The forearm of a bottle-packing arm is a welded box, and this is its side wall. Two are used per arm, 60 a year.

- Three steel hubs of 88.9 mm diameter pass through it and are welded in. From the elbow hub, the wrist hub lies 760 mm forward and the tail hub 190 mm back, all on one line.
- Closing plates are welded between the two walls and follow their upper and lower edges.
- A cable trough lies on top. It needs a straight edge 54 mm above the hub line, from 480 mm forward of the elbow to the wrist.
- The wrist carries 115 kg. The elbow and tail pins hold the arm against it.
- The complete box must pass between fork cheeks 97 mm apart.
- Hands can reach the edges. The arm stands in a damp hall.

The wall is a flat profile with three holes, so I laser-cut it from 6.35 mm S235, which welds well and takes paint. One blank serves both sides.

The bending moment is greatest at the elbow: 115 kg x 9.81 x 0.76 m = 857 N m. The plate is therefore about 150 mm deep there and falls to 108 mm towards the wrist, where the trough wants its straight edge. At the elbow hole the two walls alone have a section modulus of 15.1 cm³, which gives 57 MPa. Hubs and closing plates only lower that.

The ends are rounded to 54 mm about the outer hubs and leave a rim of 9.4 mm round each hole for the weld. The holes are 89.1 mm, so the hubs slip in with 0.2 mm to spare. Upper corners are rounded to suit a bent closing plate. The outline's edges are broken by 0.3 mm on both faces.

CAD program (build123d, mm):

```python
"""Forearm side."""

import math
from build123d import *

T5 = 4.76
T6 = 6.35
EDGE_BREAK = 0.3  # brushed onto the cut edges of sheets, plates and tubes that hands meet and that are too long to tumble
TAIL = 190
FOREARM = 760
DIP = 19


def toward(p, length, angle):
    return p[0] + length * math.cos(math.radians(angle)), p[1] + length * math.sin(math.radians(angle))


HUB_D = 88.9
ARM_R = 54
ARM_PEAK = 70
TAIL_TIP = toward((TAIL, 0), ARM_R, 90 - DIP)
ARM_BACK = [TAIL_TIP, (ARM_PEAK, TAIL_TIP[1] + (TAIL_TIP[0] - ARM_PEAK) * math.tan(math.radians(DIP))), (-110, 93), (-480, ARM_R), (-FOREARM, ARM_R)]
BELOW = (Align.CENTER, Align.CENTER, Align.MAX)


def outline(*corners):
    """A sketch through corners (x, y), or (x, y, radius) where they are round."""
    with BuildSketch() as sketch:
        Polygon(*[c[:2] for c in corners], align=None)
        for x, y, radius in (c for c in corners if len(c) > 2):
            fillet(sketch.vertices().sort_by_distance((x, y, 0))[0], radius)
    return sketch.sketch


def holes(d, points=((0, 0),), on=Plane.XY, depth=None):
    """Through holes, or blind ones that go down from a plane."""
    with Locations(on), Locations(*points):
        Cylinder(d / 2, depth, align=BELOW, mode=Mode.SUBTRACT) if depth else Hole(d / 2)


def break_edges(part, thickness, size, roots=()):
    """Chamfers the cut edges of a sheet or plate on both its faces, but not the bends' small reliefs or the roots of welds. A size of 0 leaves it as cut."""
    if size:
        cuts = [f for f in part.faces().filter_by(GeomType.PLANE) if 2 * f.area < thickness * sum(e.length for e in f.edges())]
        edges = [e for f in cuts for e in f.edges() if e.length > 5 and abs(e.length - thickness) > 0.01]
        chamfer([e for e in edges if all(root.distance_to(e @ 0.5) > thickness / 2 for root in roots)], size)


def on_x(values, y=0):
    return [(x, y) for x in values]


edge = EDGE_BREAK

centres = on_x((-FOREARM, 0, TAIL))
with BuildPart() as part:
    with BuildSketch():
        add(outline((-FOREARM, -ARM_R), (TAIL, -ARM_R), (TAIL, 0), ARM_BACK[0], *[(*p, 8 + T5) for p in ARM_BACK[1:3]], (*ARM_BACK[3], 8), ARM_BACK[4]))
        with Locations(centres[0], centres[2]):
            Circle(ARM_R)
    extrude(amount=T6)
    break_edges(part, T6, edge)
    holes(HUB_D + 0.2, centres)

result = part.part
```
